Carry 62.5 A, continuously, from a transformer's centre tap down to the main board of a 12 V supply.

With z from the board's top and y from the case's front: the tap is a copper foil lug, standing upright along y, 9 mm high from z 5 to 14, and it ends at y 166.5. Its face is at x 61.25, and you lie against it on the left. The board is 1.6 mm thick and has a plated slot, 1.8 wide in x and 10.8 long in y, centred at x 60.5, y 177. Both joints are soldered. Copper may carry 5 A/mm2 at most. The transformer's core ends at y 161.5, and the rear grille is at y 194. Make it cheap: 300,000 a year.

At 5 A/mm2 the current needs 12.5 mm2 of copper. A bar of 1.5 x 9 mm has 13.5, so it runs at 4.6 A/mm2, and the width matches the lug.

A bar that lies against the lug stands right above the slot, so it can be a flat L with no bend. It is blanked from copper strip in one stroke, tumbled to take off the burrs, and tinned so that both joints wet quickly.

The upper arm runs from y 162 to 181.5 and laps the lug by 4.5 mm over its full height. The leg, also 9 mm wide, goes down through the slot and stands 1 mm out below the board for the solder. In the slot it has 0.3 mm of play in thickness. Corners are rounded to 0.8 mm. Over some 27 mm of path it loses about 0.15 W, which is nothing beside the transformer.

CAD program (CadQuery, mm):

```python
"""Busbar. Its x and y are the case's y and z, counted from the board's top."""

import cadquery as cq

BOARD_T = 1.6
BAR_T = 1.5
BAR_W = 9
BAR_Y = (162, 181.5)
BAR_Z = 5

result = (
    cq.Workplane("XY")
    .polyline(
        [
            (BAR_Y[0], BAR_Z),
            (BAR_Y[1] - BAR_W, BAR_Z),
            (BAR_Y[1] - BAR_W, -BOARD_T - 1),
            (BAR_Y[1], -BOARD_T - 1),
            (BAR_Y[1], BAR_Z + BAR_W),
            (BAR_Y[0], BAR_Z + BAR_W),
        ]
    )
    .close()
    .extrude(BAR_T)
    .edges("|Z")
    .fillet(0.8)
)
```
